We need 80 rails a year for the flanks of a tracked vehicle, where mud and water get at them. Each is welded lengthwise to the outside of a flat steel side plate and carries two track rollers and the upper ends of four suspension springs. From the front roller's axis, the second roller lies 420 mm behind, at the same height. The rollers' stub axles are 24.8 mm across and start at the side plate. The springs push up 20 mm below that axis and 20 mm out from the plate, at -88, 184, 456 and 728 mm; the last with up to 2,500 N, the others with 1,200 N. The track's inner face runs 45 mm above the axis and must be free to sag. A 16 mm adjusting stud, level with that axis and 20 mm out from the plate, comes from the front to within 15 mm of the first roller's axis. Nuts and a bearing flange limit the length to between -120 and 772 mm.

Springs that push 20 mm out from the plate and 20 mm under the rollers' axis fit the middle of a 40 mm square tube. Its underside is then the spring seats' face, and each axle passes through two walls before it overhangs. The tube's top stays 25 mm below the track, which is its room to sag.

The hollow is as useful as the walls. The adjusting stud runs into the open front end, and at its rearmost it still stops 2.5 mm short of the first axle's hole. A solid bar would need a deep bore there.

I take S235 tube with a 2 mm wall, sawn to 867 mm, from -112 to 755 mm. That covers the outer spring seats and leaves 8 mm to the nuts and 17 mm to the flange. Two 25 mm holes are drilled through both walls, with 0.2 mm of play for welding the axles. The rail is painted with the finished weldment.

The model, in FreeCAD:

```python
"""Rail. X runs aft, Y to the right and Z up, from the point on the tube's middle line 200 mm behind the front roller's axis."""

import FreeCAD as App
import Part
from FreeCAD import Vector

ROLLER_X = (-200, 220)
AXLE_D = 25
TUBE, TUBE_T, TUBE_R = 40, 2, 4  # square tube: width, wall and outer corner radius
RAIL_X = (-312, 555)


def rounded_bar(size, radius):
    """A square bar as long as the rail, its lengthwise edges rounded."""
    length = RAIL_X[1] - RAIL_X[0]
    bar = Part.makeBox(length, size, size, Vector(RAIL_X[0], -size / 2, -size / 2))
    return bar.makeFillet(radius, [e for e in bar.Edges if abs(e.Length - length) < 1e-6])


def box_section(size=TUBE, wall=TUBE_T, radius=TUBE_R):
    return rounded_bar(size, radius).cut(rounded_bar(size - 2 * wall, radius - wall))


rail = box_section()
for x in ROLLER_X:
    rail = rail.cut(Part.makeCylinder(AXLE_D / 2, 2 * TUBE, Vector(x, -TUBE, 0), Vector(0, 1, 0)))

result = rail
Part.show(result)
```
